- Fixed scale that lets an operator read a table's tilt angle to 3′ or finer.
- It sits on the rim of an iron cheek: 120 mm radius about the tilt axis, 44 mm wide, round from 45° above the rear horizontal to over the top.
- Beside it, starting at the cheek's outer face, turns a drum of 122 mm radius with a line every 1°. The lines start at the edge next to the cheek.
- Zero line at 78.5° above the rear horizontal; readings run down towards the rear.
- The zero is trued once, at assembly. The drum's own screw holes let it turn about 36′ either way until its screws are tight.
- No load beyond a knock or a wipe. Coolant and chips fall on it.
- Quantity: 40 a year.

Thirty divisions spread over 29° differ from the drum's by 1/30°, which is 2′ and inside the 3′ asked. At the drum's radius 2′ is only 0.07 mm, so the lines are fine engraved vees, 0.24 mm wide.

The plate is an arc of 35°, which leaves 3° beyond the scale at each end and still fits on the round part of the rim. It is 2 mm thick, so that its face lies level with the drum's. A plate of 2.5 mm would stand 0.5 mm above the drum, which is too much: to an eye 8° off square the lines would shift by 0.07 mm, a whole 2′.

The reading edge lies 0.3 mm back from the cheek's outer face, where the side of the drum turns, and the plate is 15.7 mm wide. An edge flush with that face would have no running gap, and the play in the screw holes could let the plate stand 0.2 mm proud and rub. Set back, it keeps 0.1 mm clear of the drum even when pushed fully forward, if it sits square. Askew in its holes, one end could come within 0.02 mm, so a 0.3 mm feeler is held between plate and drum while the screws are tightened.

Two M3 screws hold it, 10.7 mm from the reading edge. Their 5.5 mm heads then stay clear of the longest lines, which are 5.5 mm. The 3.4 mm holes let the plate shift 0.2 mm either way, about 6′, to set the zero finely. The drum must first be turned to within that on its own screws.

It is milled from C45 on a carrier that is then faced off, as so thin an arc is hard to grip. Chrome plating keeps the lines legible under coolant.

The part in build123d (millimetres):

```python
"""Vernier, about the tilt axis: z runs into the cheek from its outer face; x points 64 degrees above the rear horizontal, and angles grow towards the top."""

import math
from build123d import *

PZ = (0, 0, 1)
UP = (Align.CENTER, Align.CENTER, Align.MIN)


def polar(r, angle, *z):
    return (r * math.cos(math.radians(angle)), r * math.sin(math.radians(angle)), *z)


CHEEK_R = 120
LINE_DEPTH = 0.12
VERNIER_ZERO = 14.5
VERNIER_SPAN = (-17.5, 17.5)
VERNIER_T = 2  # brings its face level with the drum's
VERNIER_GAP = 0.3  # from the cheek's outer face, where the drum turns, to the reading edge
VERNIER_W = 16  # from the cheek's outer face to the plate's far edge
VERNIER_SCREWS = (-12.5, 12.5)


def frame(at, z, x=None):
    return Location(Plane(at, x_dir=x, z_dir=z))


def drill(d, depth, holes):
    """Drills plain holes, each given as (mouth, direction)."""
    with Locations(*[frame(mouth, along) for mouth, along in holes]):
        Cylinder(d / 2, depth, align=UP, mode=Mode.SUBTRACT)


def cut_ticks(r, z, ticks):
    """Engraves (angle, length) ticks, as vees of 90 degrees, on a drum of radius r, along z from its edge."""
    vee = Face(Wire.make_polygon([(r + LINE_DEPTH, -2 * LINE_DEPTH, z), (r - LINE_DEPTH, 0, z), (r + LINE_DEPTH, 2 * LINE_DEPTH, z)]))
    add([Rot(0, 0, a) * Solid.extrude(vee, (0, 0, length)) for a, length in ticks], mode=Mode.SUBTRACT)


def graduation(count, start, step, lengths=(5.5, 4.5, 3)):
    return [(start + k * step, lengths[0 if k % 10 == 0 else 1 if k % 5 == 0 else 2]) for k in range(count)]


VERNIER_TICKS = graduation(31, VERNIER_ZERO, -29 / 30)
VERNIER_HOLES = [(polar(CHEEK_R + VERNIER_T, a, VERNIER_W - 5), polar(-1, a, 0)) for a in VERNIER_SCREWS]


def sector(radii, span):
    with BuildSketch() as outline:
        with BuildLine():
            for r, a in zip(radii, span):
                RadiusArc(polar(r, span[0]), polar(r, span[1]), -r)
                Line(polar(radii[0], a), polar(radii[1], a))
        make_face()
    return outline.face()


def vernier_outline():
    return sector((CHEEK_R, CHEEK_R + VERNIER_T), VERNIER_SPAN)


with BuildPart() as vernier:
    extrude(Pos(0, 0, VERNIER_GAP) * vernier_outline(), VERNIER_W - VERNIER_GAP, PZ)
    drill(3.4, VERNIER_T + 1, VERNIER_HOLES)
    cut_ticks(CHEEK_R + VERNIER_T, VERNIER_GAP, VERNIER_TICKS)

result = vernier.part
```
